When a disinfection robot docks, it presses a contact block in its nose against the charging station. Design the part that holds this block from behind.

Datum: centre of the block's flat back; x across, y up.

- Block: 78 × 88 mm, with four M4 threads, 9 mm deep, at x ±22, y 0 and −32.
- A plug (24 × 13 mm, centred at x −20, y 30) and a fuse cap (26 × 12 mm, centred at x 14, y 30) stick out of its back and must stay within reach.
- Support: the front edges of two upright 4 mm steel plates, centred at x ±42, from y −46 to +38.
- The block must be adjustable by at least 0.5 mm each way to line up with the skirt in front.
- Docking force: up to 480 N, straight back.

The load runs straight back into two plate edges, so a flat plate across them does the job. I cut it by laser from 4 mm mild steel, 100 × 90 mm, and weld it on. It reaches 6 mm past each support plate, which leaves a ledge for the weld.

A notch 68 mm wide, open at the top and starting at y 17, lets plug and fuse cap through. Both can be pulled with the block in place.

Below the notch 63 mm of height remain, or 52 mm through the screw holes. With 240 N on each side and about 20 mm from screw to support, the bending moment is 4.8 Nm and the stress about 35 MPa.

The holes are 5.5 mm for M4 screws. That gives 0.75 mm of adjustment each way and also takes up the error of the welded frame.

CAD program (CadQuery, mm):

```python
"""Dock bracket. It carries the contact block; the notch passes its plug and fuse."""

import cadquery as cq

DOCK_BOLTS = [(x, y) for x in (-22, 22) for y in (-32, 0)]
NOSE_STAY_X = 42
PLATE = 4
CLEAR = {3: 3.4, 4: 4.5, 5: 5.5, 6: 6.6, 8: 9, 10: 11}


def both_sides(half):
    return half + [(-x, y) for x, y in half[::-1] if x]


side = NOSE_STAY_X + 2 * PLATE
result = (
    cq.Workplane("XY")
    .polyline(both_sides([(side, -46), (side, 44), (34, 44), (34, 17)]))
    .close()
    .extrude(PLATE)
    # the notch's inner corners, its mouth, then the plate's outer corners
    .edges("|Z").edges(">>Y[-2]").fillet(4)
    .edges("|Z and >Y and (not (<X or >X))").fillet(2)
    .edges("|Z and (<X or >X)").fillet(3)
    .faces(">Z").workplane(origin=(0, 0, PLATE))
    .pushPoints(DOCK_BOLTS)
    .hole(CLEAR[5])  # M4, with room to set the block
)
```
